Carriages travel without their steel rail. Something must take the rail's place, so that the balls stay in their rows, and leave by itself when the carriage is slid onto the rail. It also backs the balls while they are filled in.

Datum: x from the rail's centre, z from the carriage's underside; mm.
- Steel rail: 20 wide, top z 12.9, waist 14.6, with four ball grooves of 2.08 radius.
- Balls: 4 mm, at x ±10, z 5.9 and 12.5, touching the rail's side at 45°.
- Carriage: 76.9 long over its end seals. Their lips are 0.2 tight on the steel rail and must hold the piece by friction.
- It enters endways, through one seal's lips and past the balls.
- Ball retainers: above z 13.2, and beyond x ±7.6 up to z 5.3.
- Handling loads only. 200,000 a year, thrown away after use.

A piece that is thrown away should be light and cheap: it is moulded in polypropylene and copies only the rail's head. The outline is 0.1 mm under the rail's all round, so the balls are loose on it while the seals' lips still grip by 0.1 mm.

The section stops at z 7. The lower balls lean on it at about z 7.3, so nothing further down is needed. A slot 10.5 mm wide, open below, reaches z 10.2 and leaves a 2.6 mm web on top.

At 77.7 mm it fills the carriage from seal to seal. One end has a 0.8 mm nose that tapers at 30°, to lead in under the lips and between the balls; it stands out of the far seal. The mould parts at z 9.2, between the ball grooves, and the ends slope by 0.2 mm for draft.

CAD program (FreeCAD, mm):

```python
"""Keeper rail. A dummy of the rail's head, a little under its size and hollowed from below."""

import math

import FreeCAD as App
import Part
from FreeCAD import Vector

RAIL_W, RAIL_H, RAIL_WAIST, RAIL_GAP = 20, 17.5, 14.6, 4.6
RAIL_TOP = RAIL_H - RAIL_GAP
BALL_D = 4
RACE_D = 4.16
PRELOAD = 0.006  # each body is measured, and filled with the ball gauge that is nearest to this tight on the rail: 5 to 7% of the rating
ROW_X, ROW_DZ, MID_Z, CONTACT_ANGLE = 10, 3.3, 9.2, 45
BODY_L = 50.5
CAP_L = 10.2
PLAY = 0.1
SEAL_T = 3
KEEPER_Z, KEEPER_SLOT_W, KEEPER_SLOT_Z, KEEPER_DRAFT, KEEPER_NOSE = 7, 10.5, 10.2, 0.2, 0.8
KEEPER_L = BODY_L + 2 * (CAP_L + SEAL_T) + KEEPER_NOSE  # flush with the near seal; its nose stands out of the far one
SET_OFF = (RACE_D - BALL_D + PRELOAD) / 2
RAIL_GROOVE = (ROW_X + SET_OFF * math.cos(math.radians(CONTACT_ANGLE)),
               MID_Z + ROW_DZ + SET_OFF * math.sin(math.radians(CONTACT_ANGLE)))


def head_section(y, play):
    """Section of the size 20 profile rail's head at y, shrunk by play."""
    x, z = RAIL_GROOVE
    r = RACE_D / 2 + play
    side, top = RAIL_W / 2 - play, RAIL_TOP - play
    bevel = RAIL_WAIST / 2 + RAIL_TOP - math.sqrt(2) * play  # x + z along the bevel into the upper groove
    depth = (x + z - bevel) / math.sqrt(2)
    chord = math.sqrt(r**2 - depth**2)

    # the upper groove, from the bevel to the side
    x1, z1 = x - (depth + chord) / math.sqrt(2), z - (depth - chord) / math.sqrt(2)
    x2, z2 = x - r / math.sqrt(2), z - r / math.sqrt(2)
    z3 = z - math.sqrt(r**2 - (x - side) ** 2)
    # the lower groove mirrors it
    low1, low2, low3 = (2 * MID_Z - level for level in (z1, z2, z3))

    def line(*points):
        return Part.LineSegment(*[Vector(px, y, pz) for px, pz in points]).toShape()

    def arc(*points):
        return Part.Arc(*[Vector(px, y, pz) for px, pz in points]).toShape()

    return Part.Wire([
        line((bevel - top, top), (x1, z1)),
        arc((x1, z1), (x2, z2), (side, z3)),
        line((side, z3), (side, low3)),
        arc((side, low3), (x2, low2), (x1, low1)),
        line((x1, low1), (-x1, low1)),
        arc((-x1, low1), (-x2, low2), (-side, low3)),
        line((-side, low3), (-side, z3)),
        arc((-side, z3), (-x2, z2), (-x1, z1)),
        line((-x1, z1), (top - bevel, top)),
        line((top - bevel, top), (bevel - top, top)),
    ])


half = KEEPER_L / 2
shoulder = half - KEEPER_NOSE
keeper = Part.Face(head_section(shoulder, PLAY)).extrude(Vector(0, KEEPER_NOSE - KEEPER_L, 0))

# the far end leads in under the lips and between the balls
nose = Part.makeLoft([
    head_section(shoulder, PLAY),
    head_section(half, PLAY + KEEPER_NOSE * math.tan(math.radians(30))),
], True)
keeper = keeper.fuse(nose).removeSplitter()

# draft on the ends
ends = Part.makePolygon([Vector(-RAIL_W, y, z) for y, z in [
    (-half + KEEPER_DRAFT, KEEPER_Z), (half - KEEPER_DRAFT, KEEPER_Z), (half, MID_Z),
    (half - KEEPER_DRAFT, RAIL_TOP), (-half + KEEPER_DRAFT, RAIL_TOP), (-half, MID_Z),
    (-half + KEEPER_DRAFT, KEEPER_Z),
]])
keeper = keeper.common(Part.Face(ends).extrude(Vector(2 * RAIL_W, 0, 0)))

slot = Part.makeBox(KEEPER_SLOT_W, 2 * KEEPER_L, KEEPER_SLOT_Z, Vector(-KEEPER_SLOT_W / 2, -KEEPER_L, 0))
slot = slot.makeFillet(1, [
    e for e in slot.Edges
    if e.BoundBox.ZMin > KEEPER_SLOT_Z - 0.1 and e.BoundBox.YLength > KEEPER_L
])
keeper = keeper.cut(slot).removeSplitter()
mouth = [
    e for e in keeper.Edges
    if abs(e.CenterOfMass.x) < KEEPER_SLOT_W / 2 + 0.5
    and abs(e.CenterOfMass.y) < 1
    and abs(e.CenterOfMass.z - KEEPER_Z) < 0.1
]
keeper = keeper.makeFillet(1.5, mouth)

result = keeper
Part.show(result)
```
